A desktop plotter of about 3.3 kg stands on four of these, so we need 8,000 a year. Each hangs from a steel sheet whose underside must lie 43.5 mm above the table.

An M4 stud stands 8.5 mm out of that underside, on the leg's axis. Below, a self-adhesive rubber pad 14 mm across and 3 mm thick goes between leg and table.

Users set the machine down hard on one corner: take 100 N straight down. They also drag it, which puts up to 25 N sideways on one pad. The leg is put on by hand and must seat squarely on the painted sheet. Indoor use; it is visible from the side.

The table height less the pad leaves a leg of 40.5 mm. A plain cylinder does the job, so it is faced, tapped and parted off aluminium bar, then anodised black.

The diameter is 16 mm: the 14 mm pad sits inside the rim, and the upper face gives a broad seat. Dragging is the case that counts. The 25 N acts 43.5 mm below the sheet and tips the leg about the edge of its 15 mm seat, so the stud pulls with 25 × 43.5 / 7.5 = 145 N, which is little for M4.

The thread is 11 mm deep, so the 8.5 mm stud never bottoms before the leg seats. The core hole runs on to 14 mm for the tap's lead. A countersink at the mouth starts the stud and keeps a raised burr off the seat. Both rims have 0.5 mm chamfers for the hand and the paint.

The part in OpenSCAD (millimetres):

```openscad
// Leg, upright as in use: z = 0 is its lower face, on the pad and 3 above the table; the threaded end is on top.

$fn = 96;
eps = 0.01;

PROFILE = 20;
RAIL_Z = 35;
SHEET = 1.5;
BED_TOP = RAIL_Z + PROFILE / 2;
BED_UNDER = BED_TOP - SHEET;
LEG_D = 16;
PAD = 3;
LEG = BED_UNDER - PAD;
STUD = 4;
LEG_THREAD_DEPTH = 11;
LEG_HOLE_DEPTH = 14;
CHAMFER = 0.5;

module chamfered_rod(r, h, c) {
    rotate_extrude()
        polygon([
            [0, 0], [r - c, 0], [r, c],
            [r, h - c], [r - c, h], [0, h]
        ]);
}

// A hole down from z = 0, with a 90 degree countersink.
module countersunk_hole(r, sink_r, depth) {
    translate([0, 0, -depth])
        cylinder(r = r, h = depth + eps);
    translate([0, 0, -sink_r])
        cylinder(r1 = 0, r2 = sink_r + eps, h = sink_r + eps);
}

module leg() {
    difference() {
        chamfered_rod(LEG_D / 2, LEG, CHAMFER);
        translate([0, 0, LEG])
            countersunk_hole(STUD / 2, STUD / 2 + 0.5, LEG_THREAD_DEPTH);
        translate([0, 0, LEG - LEG_HOLE_DEPTH])
            cylinder(r = 1.65, h = LEG_HOLE_DEPTH + eps);
    }
}

leg();
```
